Turned by a handwheel shaft of 11.94 mm diameter, this worm drives a gear segment that opens and closes a fire valve. The segment has a pitch radius of 55 mm for 44 teeth to the full circle, module 2.5, 20 degree pressure angle, and is 18 mm wide; its axis lies 75 mm from the shaft. Clockwise at the wheel must close the valve, which takes a left-hand thread, and the valve must never drive the wheel. Along the shaft, thrust faces 24 mm across stand 15.6 mm to the wheel's side of the segment's axis and 24.1 mm beyond it. The worm is laid between them before the shaft is slid through. It passes 19 N·m at worst, with 4.2 kN of thrust either way, in grease. The segment's hardened teeth touch it at a point. The works needs 4,000 a year.

The centre distance leaves 20 mm for the worm's pitch radius. A single start of module 2.5 then has a lead angle of atan(2.5 / 40) = 3.6 degrees, shallow enough for thread friction to hold the valve.

Point contact calls for a hard flank, so the worm is turned from pre-hardened 42CrMo4 bar and its thread is induction hardened. The bore is ground afterwards.

The thread is 27 mm long with a 5 mm bevel at each end, which leaves 17 mm at full height. Tooth contact reaches 2.5 / tan 20° = 6.9 mm to either side of the middle, so it stays on the full thread.

Hubs 24 mm across carry the thrust and bring the length to 39.5 mm, for 0.1 mm of play at each end. The longer hub takes a 5 mm cross pin, which bears 1,591 N / 19.4 mm² = 82 MPa on each shear plane.

The part in CadQuery (millimetres):

```python
"""Worm."""

from math import pi, radians, tan
import cadquery as cq

MODULE = 2.5
WORM_D = 40
PRESSURE = 20
LEAD = pi * MODULE
WORM_L, WORM_BEVEL, WORM_HUB_D, WORM_FROM, WORM_TO, WORM_PIN_X, WORM_PIN_D = 27, 5, 24, -15.5, 24, 19, 5
SHAFT_D = 12


def turned(points):
    """A solid of revolution about z from (radius, z) corners."""
    return cq.Workplane("XZ").polyline(points).close().revolve(360, (0, 0, 0), (0, 1, 0))


WORM_TIP, WORM_ROOT = WORM_D / 2 + MODULE, WORM_D / 2 - 1.2 * MODULE

half = lambda r: LEAD / 4 + (r - WORM_D / 2) * tan(radians(PRESSURE))
hub, end = WORM_HUB_D / 2, WORM_L / 2
helix = cq.Workplane(obj=cq.Wire.makeHelix(LEAD, LEAD, WORM_D / 2, lefthand=True))
groove = (
    cq.Workplane("XZ")
    .polyline([(WORM_ROOT, -half(WORM_ROOT)), (WORM_TIP + 0.5, -half(WORM_TIP + 0.5)),
               (WORM_TIP + 0.5, half(WORM_TIP + 0.5)), (WORM_ROOT, half(WORM_ROOT))])
    .close()
    .sweep(helix, isFrenet=True)
)
worm = turned([(SHAFT_D / 2, WORM_FROM), (hub, WORM_FROM), (hub, -end), (WORM_ROOT - 0.5, -end), (WORM_TIP, WORM_BEVEL - end), (WORM_TIP, end - WORM_BEVEL), (WORM_ROOT - 0.5, end),
               (hub, end), (hub, WORM_TO), (SHAFT_D / 2, WORM_TO)]).rotate((0, 0, 0), (0, 0, 1), 45)
for k in range(-3, 3):
    worm = worm.cut(groove.translate((0, 0, k * LEAD)))
pin = cq.Workplane("YZ").center(0, WORM_PIN_X).circle(WORM_PIN_D / 2).extrude(WORM_HUB_D, both=True)

result = worm.cut(pin)
```
